This is the top plate of the right half of a wet saw's table, which tips up to 49 degrees for bevels. Datum: blade centre plane, tile surface, mid-length of the table. A ribbed plastic support carries it 2.5 mm below the tile surface, from 8 to 183 mm right of the blade and 193 mm to front and rear. Four 3.5 mm screws with heads 2.9 mm high go in at 36.5 and 157 mm, 178 mm to front and rear; there the support is sunk to 4 mm. The hinge axis is 6.5 mm right of the blade and 5.5 mm down, and its 6 mm pin shoulders pass under the plate's ends. The blade's 2 mm rim comes through from 30 mm in front of the middle to 112 mm behind it, and a fin follows it to 149 mm. The other half's edge is 1.25 mm left of the blade plane, and stands back to 3 mm beside the blade. Load 150 N, wet grit, 20,000 a year.

Tile and grit scrape this plate and water stands on it, so it's 1 mm stainless 304, blanked, pressed, pierced and brushed. The support carries the 150 N, but only the channel floors rest on it. The lands stand 1.5 mm clear, so there the sheet has to bear load as well as resist wear and dents. It's weakest along its two long edges, which overhang the last channel floor by up to 28 mm. With all 150 N on a 100 mm long offcut lying on one of them, 15 mm out, the stress is 6 x 150 x 15 / (100 x 1²) = 135 MPa, and 304 yields at about 205 MPa.

Channels 1.5 mm deep plus 1 mm of sheet make up the 2.5 mm to the support. They're about 20 mm wide between lands 17 mm wide, and lead water off the outer edge. Their walls slope 30 degrees so that the sheet isn't torn in the press. At the screws the dimples go down 3 mm, which keeps the 2.9 mm heads under the tile.

Beside the blade the edge stands back 7.5 mm from its centre plane. When the plate tips, that edge swings toward the blade, and at 49 degrees 2 mm remain to the rim. Front and rear edges turn down, notched over the hinge pins.

CAD program (FreeCAD, mm):

```python
"""Tilting table.

The blade's centre plane is at x = 9, the tile surface at z = 171 and mid-length at y = 0; +x is right, +y is to the rear.
"""

from math import radians, tan
import FreeCAD as App
import Part
from FreeCAD import Vector

TOP = 171
BLADE_X = 9
SHEET, TABLE_Y, SEAM, BLADE_GAP = 1, 196, 2.5, (-42, 152)
TILTING_W = 185
CHANNEL_AT, CHANNEL_Y, CHANNEL_DEPTH, SLOPE = 26.5, 188, 1.5, 30
LAND_AT, LAND_W, LAND_PITCH, LAND_Y = 47, 17, 37.5, 167
TABLE_HOLE = 4.3
DIMPLE_D, DIMPLE_Z = 13, TOP - 2 * CHANNEL_DEPTH
TILTING_SCREWS = [(BLADE_X + u, y) for u in (36.5, 157) for y in (-178, 178)]


def rounded_rectangle(x0, x1, y, z, r):
    """A round-cornered rectangular wire, x0 to x1 and -y to y, at height z."""
    centres = [(x1 - r, y - r), (x0 + r, y - r), (x0 + r, r - y), (x1 - r, r - y)]
    arcs = [
        Part.makeCircle(r, Vector(cx, cy, z), Vector(0, 0, 1), 90 * i, 90 * (i + 1))
        for i, (cx, cy) in enumerate(centres)
    ]
    edges = []
    for arc, following in zip(arcs, arcs[1:] + arcs[:1]):
        start = arc.valueAt(arc.LastParameter)
        end = following.valueAt(following.FirstParameter)
        edges += [arc, Part.makeLine(start, end)]
    return Part.Wire(edges)


def block(u0, u1, y, start, height, r):
    """A round-cornered block with sloping sides, u0 to u1 from the blade; it narrows away from start."""
    x0, x1 = BLADE_X + u0, BLADE_X + u1
    inset = abs(height) / tan(radians(SLOPE))
    wide = rounded_rectangle(x0, x1, y, start, r)
    narrow = rounded_rectangle(x0 + inset, x1 - inset, y - inset, start + height, r - inset)
    return Part.makeLoft([wide, narrow], True, True)


def table_form(width, screws, below):
    """All that lies under a table plate's top (below = 0) or underside (below = SHEET), untrimmed."""
    top, y, shift = TOP - below, TABLE_Y - below, below * tan(radians(SLOPE / 2))
    run, far = CHANNEL_DEPTH / tan(radians(SLOPE)), width + 20
    floor = top - CHANNEL_DEPTH

    form = Part.makeBox(width + 20, 2 * y, 20, Vector(BLADE_X - 10, -y, top - 20))
    long_edges = [
        e for e in form.Edges
        if e.CenterOfMass.z > top - 0.1 and abs(e.CenterOfMass.y) > y - 0.1
    ]
    form = form.makeFillet(3 - below, long_edges)
    form = form.cut(block(CHANNEL_AT - shift, far, CHANNEL_Y + shift, top, -CHANNEL_DEPTH, 5 + shift))
    lands = []
    for k in range(4):
        u, out = LAND_AT + k * LAND_PITCH, run - shift
        end = u + LAND_W + out if k < 3 else far
        lands.append(block(u - out, end, LAND_Y + out, floor, CHANNEL_DEPTH, 1.5 + out))
    form = form.multiFuse(lands).removeSplitter()
    depth = floor - (DIMPLE_Z - below)
    r = DIMPLE_D / 2 + shift
    for sx, sy in screws:
        dimple = Part.makeCone(
            r, r - depth / tan(radians(SLOPE)), depth, Vector(sx, sy, floor), Vector(0, 0, -1)
        )
        form = form.cut(dimple)
    return form


def table_outline(width, gap):
    edge, (y0, y1), y = SEAM / 2, BLADE_GAP, TABLE_Y + 5
    corners = [(edge, -y), (width, -y), (width, y), (edge, y), (edge, y1 + 2), (gap, y1), (gap, y0), (edge, y0 - 2)]
    points = [Vector(BLADE_X + u, v, TOP - 5) for u, v in corners]
    return Part.Face(Part.makePolygon(points + points[:1]))


def table_plate(width, screws, gap):
    plate = table_form(width, screws, 0).cut(table_form(width, screws, SHEET))
    plate = plate.common(table_outline(width, gap).extrude(Vector(0, 0, 6)))
    # room for the hinge pins
    hinge_room = Part.makeBox(
        26, 2 * (TABLE_Y + 1), 4, Vector(BLADE_X - 13, -(TABLE_Y + 1), TOP - 6)
    )
    plate = plate.cut(hinge_room)
    for x, y in screws:
        plate = plate.cut(Part.makeCylinder(TABLE_HOLE / 2, 3, Vector(x, y, DIMPLE_Z - 2)))
    return plate.removeSplitter()


result = table_plate(TILTING_W, TILTING_SCREWS, 7.5)
Part.show(result)
```
